In each front caliper of a model motorcycle, a small bell crank turns the pull of a cable into pressure on the disc. Its 1 mm pivot pin, a slotted spring pin pressed into the caliper on both sides of the lever, is the datum. It works in a slot 3.2 mm wide, with 1.9 mm of room below the pin. A 0.5 mm wire pulls upward 7.4 mm outward of the pin, with up to 4.5 N, and ends in a 1.6 mm nipple under the lever; a return spring pushes down at the same place, with 0.3 N at rest and 0.4 N at full swing. After 10 degrees of swing, a friction pad 0.6 mm thick and 1.8 mm high must lie flat on the disc's face, 2.7 mm inward of the pin and centred 1.8 mm above it. As the bike rolls forward, the disc runs upward past the pad. Two a bike make 6,000 a year.

The arms of 7.4 and 1.8 mm multiply the pull by 4.1. The spring takes 0.4 of the wire's 4.5 N, so the pad presses with about 17 N while the wheel stands. When the bike rolls forward, the disc drags the pad upward, against the wire; with a friction coefficient of 0.3 that leaves 4.1 x 7.4 / (1.8 + 0.3 x 2.7) = 12 N. The profile is flat, so it is laser-cut from 3 mm 6061-T6, which leaves 0.1 mm each side in the slot, and then gold anodised.

The pad's seat leans back by 10 degrees with the brake off. Cut upright, it would bring the pad's edge to the disc first. The long arm is 1.8 mm high; 2.6 mm from the pin it bends with 4.1 x 4.8 / 1.62 = 12 MPa. It ends 1.2 mm beyond the wire, which gives nipple and spring a flat to sit on. The pin's hole is 1.05 mm, too small for the laser to cut true through 3 mm, so it is drilled afterwards. The 0.7 mm wire hole runs up through the arm, in the plane of the sheet, so it is drilled too.

The slotted pin does not suit this hole. It is at least 1.2 mm wide when free, so between the caliper's holes it can spread and grip the lever, and the spring's 0.3 N may not bring the brake off. The caliper's designer is therefore asked to put a plain ground dowel pin of 1 x 8 mm in its place before any brake is built. It doesn't spring open to hold itself in the caliper's 1 mm holes, so its last 2 mm go in with retaining compound, clear of the lever. The lever's hole, at 1.05 mm, turns freely on it.

CAD program (CadQuery, mm):

```python
"""Brake lever."""

import cadquery as cq

WIRE_HOLE = 0.7
HUB_HALF = 6
DISC_T = 0.6
CALIPER_Y, CALIPER_T = 7.7, 3
CALIPER_FLOAT = 0.1  # the caliper slides outward on its bush until the jaw's pad meets the disc
PAD_T = 0.6
PAD_H = 1.8
PAD_ARM = 1.8
LEVER_PIN = 1  # must be a plain dowel pin; a slotted one would spread and grip the lever
LEVER_T = 3
LEVER_SWING = 10
CABLE_Y = 16.6
LEVER_Y = CALIPER_Y + CALIPER_T / 2
LEVER_END = CABLE_Y - LEVER_Y + 1.2
PAD = cq.Location((0, 0, 0), (0, 0, 1), -LEVER_SWING) * cq.Location(
    (HUB_HALF + DISC_T + PAD_T - LEVER_Y - CALIPER_FLOAT, PAD_ARM, 0)
)
PAD_SEAT = [(*(PAD * cq.Location((0, k * PAD_H / 2, 0))).toTuple()[0][:2], 0) for k in (1, -1)]
LEVER_OUTLINE = [(-1.4, -1.3, 0.882), (1.4, -1.3, 1), (2.6, -0.9, 1), (LEVER_END, -0.9, 0.4), (LEVER_END, 0.9, 0.4), (1.3, 0.9, 0.8), (0.6, PAD_SEAT[0][1], 0.6), *PAD_SEAT,
                 (-1.4, 0.5, 0.8)]  # outward, up, corner radius

lever = (
    cq.Workplane("XY", origin=(0, 0, -LEVER_T / 2))
    .polyline([(x, y) for x, y, r in LEVER_OUTLINE])
    .close()
    .extrude(LEVER_T)
)
for x, y, r in LEVER_OUTLINE:
    if r:
        lever = lever.edges("|Z").edges(cq.selectors.NearestToPointSelector((x, y, 0))).fillet(r)

pin_hole = cq.Workplane("XY", origin=(0, 0, -LEVER_T)).circle((LEVER_PIN + 0.05) / 2).extrude(2 * LEVER_T)
wire_hole = cq.Workplane("XZ", origin=(CABLE_Y - LEVER_Y, 2, 0)).circle(WIRE_HOLE / 2).extrude(4)

result = lever.cut(pin_hole).cut(wire_hole)
```
